- Two of these stand side by side on a suspension arm's hub. They pass the arm's movement to a damper, and they stop the arm at the top of its travel.
- Axes: origin on the hub's axis, x forward, z up, arm at rest.
- Hub: aluminium tube, 66 mm outside.
- Damper eye: at (76.5, 71.0), 18 mm wide, on an M8 bolt. The pair straddles it.
- Stop: a fixed rubber roll, 30 mm across, centred at (87.5, −2.0). The arm must meet it after turning 14° clockwise.
- Load on the pair: 1,070 N from the damper at full travel, and 2.7 kN on the rubber in a hard landing.
- Track lugs pass 23 mm either side of the middle plane; bolt head and nut must stay inside them.
- 200 a year, outdoors.

One flat plate can do both jobs, because the damper eye and the rubber stop lie on the same side of the hub. It is 6 mm 6061-T6, laser-cut, and welded to a hub of the same alloy.

The plate does not ring the hub. It meets it along an arc from about −21° to 102°, which gives a root about 58 mm deep. A hard landing puts 1.35 kN on each plate just short of the toe, on a lever of some 60 mm about the middle of that root. The damper bends it the same way, with 535 N at 43 mm. Together that is 81 + 23 = 104 N m, and 104 N m / 3,360 mm³ = 31 MPa, low enough for weld-softened metal.

The toe has an 8 mm radius. Its centre is at (76.5, 42.5), so that the straight flank between hub and toe touches the rubber at 14°, some 10 mm short of the toe's arc. With the toe placed to touch by its own arc, at (77.4, 40.8), the flank would touch at 12.8° and be 1.6 mm into the rubber at 14°. The laser leaves the plate's edges square, which can cut the rubber, so the outline's edges are rounded to 1 mm before welding. Only the toe and the last 25 mm of the flank need it, but a hand router with a rounding cutter goes from hub to hub in one pass on each face. The damper end is a 12 mm radius round an 8.2 mm hole, which is drilled through both plates after welding so that the bolt lines up.

CAD program (build123d, mm):

```python
"""Swing lever, drawn flat: the program's y is the brief's z."""

import math
from build123d import *

WELD_GAP = 0.2


def polar(centre, radius, angle):
    return centre[0] + radius * math.cos(math.radians(angle)), centre[1] + radius * math.sin(math.radians(angle))


def bearing_of(a, b):
    return math.degrees(math.atan2(b[1] - a[1], b[0] - a[0]))


def relative(point, origin):
    return point[0] - origin[0], point[1] - origin[1]


BELT = 13
TREAD = 11
RUNNING_Z = BELT + TREAD
CAGE_D = 160
SWING_LENGTH, SWING_ANGLE = 190, 210  # from the hub to the wheel at the arm's other end
CAGE = (-387, RUNNING_Z + CAGE_D / 2)
SWING = polar(CAGE, -SWING_LENGTH, SWING_ANGLE)
UPPER_TIE = (-135, 197)
BUFFER_D = 30
ARM_PLATE = 6
REAR_EYE = (-146, 270)
EAR = 12
EYE_HOLE = 8.2
HUB_D = 66
SWING_BUMP = 14
EDGE_ROUND = 1  # square edges can cut the rubber


def tangent(a, b):
    """The outward normal's angle, and both ends, of the line that runs anticlockwise from circle a to circle b (x, y, radius)."""
    normal = bearing_of(a, b) - math.degrees(math.acos((a[2] - b[2]) / math.dist(a[:2], b[:2])))
    return normal, polar(a, a[2], normal), polar(b, b[2], normal)


def banded(circles):
    """The face inside a band that is laid anticlockwise round circles; a negative radius is a hollow, and 0 a corner."""
    runs = [tangent(a, b) for a, b in zip(circles, circles[1:] + circles[:1])]
    edges = []
    for circle, before, after in zip(circles, runs[-1:] + runs, runs):
        if circle[2]:
            sweep = (after[0] - before[0]) % 360 - 360 * (circle[2] < 0)
            edges.append(Edge.make_three_point_arc(before[2], polar(circle, circle[2], before[0] + sweep / 2), after[1]))
        edges.append(Edge.make_line(after[1], after[2]))
    return Face(Wire(edges))


def arm_plate(outline, *holes):
    """A plate of a suspension arm, with its outline's edges rounded and (centres, diameter) holes."""
    with BuildPart() as part:
        extrude(outline, ARM_PLATE, dir=(0, 0, 1))
        fillet(part.edges().filter_by(GeomType.CIRCLE), EDGE_ROUND)  # it runs on from the arcs along the straight flanks
        for centres, d in holes:
            with Locations(*centres):
                Hole(d / 2)
    return part.part


eye, tie, toe, flank_length = relative(REAR_EYE, SWING), relative(UPPER_TIE, SWING), 8, 73
root = polar((0, 0), HUB_D / 2 - 1, -25)
rubber = polar((0, 0), math.hypot(*tie), bearing_of((0, 0), tie) + SWING_BUMP)  # its centre as the arm sees it at the top of its travel
flank = bearing_of(root, rubber) + math.degrees(math.asin(BUFFER_D / 2 / math.dist(root, rubber)))  # the straight flank's heading, at which it just touches the rubber there
toe_centre = polar(polar(root, flank_length, flank), toe, flank + 90)
outline = banded([(*polar((0, 0), HUB_D / 2 - 1, 108), 0), (*root, 0), (*toe_centre, toe), (*eye, EAR)])

result = arm_plate(outline, ([(0, 0)], HUB_D + WELD_GAP), ([eye], EYE_HOLE))
```
